- Keeps rain and spray out between a curved hatch and its frame; the hatch is opened at every service visit.
- Datum: tower axis and hatch middle.
- Frame seat: radius 288.1 mm, with an opening of 68.1° by 392 mm, corners R25.
- Hatch: inner face at radius 290.1 mm when closed, 80° by 474 mm, corners R55.
- The shell's edge surrounds the hatch's outline at 1.5 mm.
- Eight steel spacer rings, 10 mm outside and 2 mm thick, set the closed gap. They sit at ±17°, ±208 mm and ±36°, ±115 mm.
- Sun, frost and damp. 40 a year.

The spacer rings fix the closed gap at 2 mm, so the free thickness decides the squeeze. I take closed-cell EPDM foam of 3 mm: it is pressed by a third, and it can't be crushed however hard the screws are turned. Closed cells don't soak up water, and EPDM stands sun and frost.

It is cut flat and laid over the curve. At 3 mm on a radius of 288 mm the outer face stretches by only about 1%, so it needs no moulded shape. The outline follows the hatch, which leaves 1.5 mm to the shell's edge. The band covers the whole seat, 30 mm at the sides and 41 mm above and below. The eight holes are 10 mm, so each ring fills its hole and locates the foam while it is glued to the frame.

The part in build123d (millimetres):

```python
"""Hatch gasket."""

import math
from build123d import *

T_SHELL = 1.9
GASKET_T = 3  # closed-cell EPDM foam
SPACER = (6.4, 10, 2)  # bore, outside, thickness: the screws clamp these rings, which leave a gasket squeezed by a third
TOWER_D = 580
TOWER_R = TOWER_D / 2
HATCH_H = 474
HATCH_ANGLE = 80
HATCH_CORNER = 55
HATCH_SEAL_W, HATCH_SEAL_H = 30, 41  # at the sides, and above and below
HATCH_SCREWS = [(a * angle, z * height) for angle, height in ((17, 208), (36, 115)) for a in (-1, 1) for z in (-1, 1)]
SHELL_IN_R = TOWER_R - T_SHELL


def rolled(inner_r, t, angle, height, corner=0):
    """A plate rolled about Z, centred on +X and on z = 0."""
    with BuildPart() as plate:
        with BuildSketch(Plane.XZ.rotated((0, 0, -angle / 2))):
            with Locations((inner_r + t / 2, 0)):
                Rectangle(t, height)
        revolve(axis=Axis.Z, revolution_arc=angle)
        for side in (-1, 1) if corner else ():
            with BuildSketch(Plane.YZ.rotated((0, 0, side * angle / 2))):  # the corners of one end
                with Locations((0, height / 2), (0, -height / 2)):
                    Rectangle(2 * corner, 2 * corner)
                with Locations((-side * corner, height / 2 - corner), (-side * corner, corner - height / 2)):
                    Circle(corner, mode=Mode.SUBTRACT)
            extrude(amount=inner_r + 2 * t, mode=Mode.SUBTRACT)
    return plate.part


def radial(angle, z, radius=0):
    """A place on an upright cylinder, its Z pointing outward."""
    return Rot(0, 0, angle) * Pos(radius, 0, z) * Rot(0, 90, 0)


def hatch_plate(inner_r, t, margin=0, height=None):
    """The hatch's outline on a rolled plate, grown all round by margin."""
    return rolled(inner_r, t, HATCH_ANGLE + 2 * math.degrees(margin / TOWER_R), height or HATCH_H + 2 * margin, HATCH_CORNER + margin)


inner_r = SHELL_IN_R
t = GASKET_T
margin = 0
hole_d = SPACER[1]

with BuildPart() as ring:
    add(hatch_plate(inner_r, t, margin))
    add(hatch_plate(inner_r - 1, t + 2, -HATCH_SEAL_W, HATCH_H - 2 * HATCH_SEAL_H), mode=Mode.SUBTRACT)
    with Locations(*[radial(a, z, inner_r) for a, z in HATCH_SCREWS]):
        Cylinder(hole_d / 2, 4 * t, mode=Mode.SUBTRACT)

result = ring.part
```
